A snap-action switch stores its energy in a compression spring, squeezed between a lever and a fixed anchor. This part holds the lever's pivot, the anchor post and the lever's stop in line, and hangs under the box's 1.5 mm steel top wall.

Datum: the pivot axis, with x along the box and y towards its back. The anchor post is at (129.7, 9.1), with a 6 mm tail; the stop, with an 8 mm tail, is at (−45.9, −3.2). The pivot post has a 10 mm spigot; an M5 screw from outside, through the wall into the post, draws its 16 mm shoulder up against your part. The spring presses with up to 384 N, on a line 13 mm below your part's underside. If the switch jams, the pivot post is pushed sideways with about 1.25 kN, 10 mm below it. Its top must lie flat on the wall, which can be reached from outside. The back wall is 78 mm away in y. A conduit fitting needs a 38 mm circle round (155, −12). Indoors, 3,000 a year.

The spring pushes pivot and anchor apart with 384 N. A 1.5 mm wall would flex under that, so the force should close inside one stiff plate. I use 5 mm S355, laser cut flat.

The spring's line is about 15.7 mm below the plate's middle, so the moment is 384 × 15.7 = 6.0 N·m. In the 24 mm wide arm this makes 6,000 / (24 × 5² / 6) = 60 MPa. A jam pushes 12.5 mm below the plate's middle and puts 1,250 × 12.5 = 15.6 N·m on the pivot: 156 MPa, if this arm took it all, which is still under half of the steel's 355 MPa yield strength. A 32 mm arm would run into the conduit fitting's circle; the stop's end, which has room, is 32 mm wide.

A third arm runs towards the back wall and takes two M5 screws from outside, 29 and 69 mm behind the pivot. The 5 mm thickness gives their threads enough length without nuts. The stop's and anchor's holes are countersunk on top, so their tails are set flush and the plate lies flat. Zinc plated.

CAD program (CadQuery, mm):

```python
"""Toggle frame."""

import cadquery as cq

PLAY = 0.2
STUD_TAIL = 6
STOP_TAIL = 8
SINK = 0.25
PIVOT, FRAME_SCREWS = (103, -80), [(103, -51), (94, -11)]
FRAME_T = 5
POST_D = 10
STOP_R = 46
ANCHOR_R = 130
DEAD_CENTRE = 4

# The stop, the pivot and the anchor lie on the local x axis
LEVER = cq.Plane.XY().rotated((0, 0, DEAD_CENTRE))


def patch(x0, x1, y0, y1, radius):
    """A rounded plate between its edges."""
    return (
        cq.Workplane("XY")
        .center((x0 + x1) / 2, (y0 + y1) / 2)
        .rect(x1 - x0, y1 - y0)
        .extrude(FRAME_T)
        .edges("|Z")
        .fillet(radius)
    )


def sunk_holes(body, points, tail):
    """Holes in which a rivet's tail is set flush."""
    return (
        body.copyWorkplane(cq.Workplane(LEVER).workplane(offset=FRAME_T))
        .pushPoints(points)
        .cskHole(tail + 0.1, 2 * tail * (0.5 + SINK), 90)
    )


near, far = [(x - PIVOT[0], y - PIVOT[1]) for x, y in FRAME_SCREWS]

stop_arm = cq.Workplane(LEVER).center(-STOP_R / 2, 0).slot2D(STOP_R + 32, 32).extrude(FRAME_T)
anchor_arm = cq.Workplane(LEVER).center(ANCHOR_R / 2, 0).slot2D(ANCHOR_R + 24, 24).extrude(FRAME_T)

part = (
    stop_arm.union(anchor_arm)
    .union(patch(far[0] - 9, near[0] + 12, 0, far[1] + 7.5, 4))
    .copyWorkplane(cq.Workplane("XY", origin=(0, 0, FRAME_T)))
    .pushPoints([(0, 0)])
    .hole(POST_D + PLAY)
    .pushPoints([near, far])
    .hole(5)
)
part = sunk_holes(part, [(-STOP_R, 0)], STOP_TAIL)
part = sunk_holes(part, [(ANCHOR_R, 0)], STUD_TAIL)

result = part
```
